A crank is needed that pushes the connecting rod of a 1,000 kg lift through 60 mm, turning half a turn and back. Measured from the gearbox's output face, the rod's middle plane is at 34 mm and a spherical bearing, 30 mm bore and 22 mm wide, is centred at 80 mm. The output has a 30 mm pilot 5 mm high, six M8 threads on an 80 mm circle and an 8 mm locating hole at 40 mm radius, opposite the throw and midway between two threads. The locating pin has an 8 mm head for that hole and a 6 mm shank, 9 mm long, which is pressed into the crank. The rod is 20 mm plate, up to 1.3 mm over, with an eye of 18 mm radius on a 20 mm pin; the pin's keeper takes two M6 screws, 20 mm apart, 15 mm beyond the pin. The rod pushes with 10.6 kN, while the gearbox allows 8 kN radially. Seen from the bearing, the crank turns clockwise to lift: its throw starts on the left, 25° below level, with the rod folded back across the axis, and ends 25° above level; of two sensors level with the axis, one on each side at 79 mm radius, a different one must see steel at each end. 300 a year.

The rod's 10.6 kN is more than the gearbox may carry, so the crank must be held on both sides of the rod. I make it as one forked piece: a 23 mm cheek on the gearbox, a 22 mm gap for the rod and a 14 mm outer cheek with a 30 mm journal. The outer bearing takes about 10.6 × 34 / 80 = 4.5 kN, so the journal's root sees 4.5 kN × 11 mm = 50 N m, or 19 MPa.

The throw is 30 mm, half the stroke. A bridge joins the cheeks on the side that the rod never sweeps; it starts 21 mm from the centre line, 3 mm clear of the rod's eye. The M8 screws sit in counterbores reached through 14 mm holes in the outer cheek.

A lobe on the inner cheek, 25° from the throw, reaches 88 mm radius and stands before a sensor at each end of travel. The piece is milled from heat-treated 42CrMo4 in three set-ups, and the journal is ground for the bearing's press fit.

The part in FreeCAD (millimetres):

```python
"""Crank. Its back, on the gearbox's flange, is z = 0. Two cheeks carry the pin; the bridge between them lies where the rod never sweeps."""

import math
import FreeCAD as App
import Part
from FreeCAD import Vector

SIDES = (1, -1)
CLEARANCE = {3: 3.4, 4: 4.5, 5: 5.5, 6: 6.6, 8: 9, 10: 11}  # ISO 273
LEAD = 0.4  # lead-in of bores and shaft ends, and the break of cut edges
DOWEL_DEPTH = 12
CRANK_DOWEL_SEAT = 6  # under the head, so that the dowel stops on its shoulder
PIN_D = 20
KEEPER_SCREWS = (15, 20)
GAP = 22
JOURNAL_D = 30
BEARING_L = 22
JOURNAL_SEAT = JOURNAL_D + 0.02
STROKE = 60
DRIVE_LEAN = 25
CRANK_R, CRANK_D, CRANK_T, CRANK_PCD, CRANK_PILOT, LOBE_R, LOBE_W = STROKE / 2, 108, 23, 80, (30, 6), 88, 24
CRANK_CHEEK, CRANK_BRIDGE, CRANK_NECK, CRANK_CBORE = 14, 21, (36, 10), (14, 9)  # the outer cheek runs in a bearing of its own
CRANK_OUT = CRANK_T + GAP + CRANK_CHEEK
LOBE_FILLET = 10
Z = Vector(0, 0, 1)


def polar(r, angle, centre=(0, 0)):
    return centre[0] + r * math.cos(math.radians(angle)), centre[1] + r * math.sin(math.radians(angle))


def circle_of(count, d, start=0):
    return [polar(d / 2, start + 360 * k / count) for k in range(count)]


CRANK_BOLTS, CRANK_DOWEL = circle_of(6, CRANK_PCD, 30), (-CRANK_PCD / 2, 0)


def holes(points, d, start, stop):
    return [Part.makeCylinder(d / 2, stop - start, Vector(x, y, start)) for x, y in points]


def seat(point, d, far, mouth):
    """A bore, through or blind, with a lead-in at the mouth."""
    r, sense = d / 2, 1 if mouth > far else -1
    bore = Part.makeCylinder(r, abs(mouth - far) - LEAD, Vector(*point, far), Z * sense)
    return bore.fuse(Part.makeCone(r, r + LEAD, LEAD, Vector(*point, mouth - sense * LEAD), Z * sense))


def dowel_hole(point, d):
    """A blind reamed hole that ends in the drill's point."""
    bore = Part.makeCylinder(d / 2, DOWEL_DEPTH, Vector(*point, 0))
    return bore.fuse(Part.makeCone(d / 2, 0, 0.18 * d, Vector(*point, DOWEL_DEPTH)))


def keeper_holes(angle, pin=(0, 0)):
    """The threads for a keeper that lies that way from its pin."""
    return [polar(side * KEEPER_SCREWS[1] / 2, angle + 90, polar(KEEPER_SCREWS[0], angle, pin)) for side in SIDES]


def crank_lobe():
    """The lobe that the two end sensors see, with the fillets that run into the disc."""
    half, disc_r = LOBE_W / 2, CRANK_D / 2
    end = LOBE_R - half
    y = half + LOBE_FILLET
    x = math.sqrt((disc_r + LOBE_FILLET) ** 2 - y ** 2)
    fillets = []
    for side in SIDES:
        centre = Vector(x, side * y, 0)
        on_disc = centre * (disc_r / (disc_r + LOBE_FILLET))
        on_lobe = Vector(x, side * half, 0)
        middle = (on_disc - centre) + (on_lobe - centre)
        middle.normalize()
        fillets.append((on_disc, centre + middle * LOBE_FILLET, on_lobe))
    upper, lower = fillets
    corners = Vector(end, half, 0), Vector(end, -half, 0)
    curves = [
        Part.LineSegment(Vector(0, 0, 0), upper[0]),
        Part.Arc(*upper),
        Part.LineSegment(upper[2], corners[0]),
        Part.Arc(corners[0], Vector(LOBE_R, 0, 0), corners[1]),
        Part.LineSegment(corners[1], lower[2]),
        Part.Arc(lower[2], lower[1], lower[0]),
        Part.LineSegment(lower[0], Vector(0, 0, 0)),
    ]
    lobe = Part.Face(Part.Wire([curve.toShape() for curve in curves])).extrude(Z * CRANK_T)
    lobe.rotate(Vector(0, 0, 0), Z, -DRIVE_LEAN)
    return lobe


neck, r = CRANK_OUT + CRANK_NECK[1], JOURNAL_SEAT / 2

disc = Part.makeCylinder(CRANK_D / 2, CRANK_OUT)
disc.rotate(Vector(0, 0, 0), Z, 90)  # the seam lies in the bridge, clear of the gap
part = disc.fuse(crank_lobe()).removeSplitter()
part = part.fuse(Part.makeCylinder(CRANK_NECK[0] / 2, CRANK_NECK[1], Vector(0, 0, CRANK_OUT)))
journal = Part.makeCylinder(r, BEARING_L - LEAD, Vector(0, 0, neck))
journal = journal.fuse(Part.makeCone(r, r - LEAD, LEAD, Vector(0, 0, neck + BEARING_L - LEAD)))
part = part.fuse(journal)

part = part.cut(Part.makeBox(2 * CRANK_D, CRANK_D + CRANK_BRIDGE, GAP, Vector(-CRANK_D, -CRANK_D, CRANK_T)))
part = part.cut(holes(CRANK_BOLTS, CLEARANCE[8], 0, CRANK_T))
part = part.cut(holes(CRANK_BOLTS, CRANK_CBORE[0], CRANK_T - CRANK_CBORE[1], CRANK_OUT))
part = part.cut(seat((0, 0), CRANK_PILOT[0], CRANK_PILOT[1], 0))
part = part.cut(seat((CRANK_R, 0), PIN_D, 0, CRANK_OUT))
part = part.cut(holes(keeper_holes(0, (CRANK_R, 0)), 6, CRANK_T + GAP, CRANK_OUT))
part = part.cut(dowel_hole(CRANK_DOWEL, CRANK_DOWEL_SEAT))

result = part.removeSplitter()
Part.show(result)
```
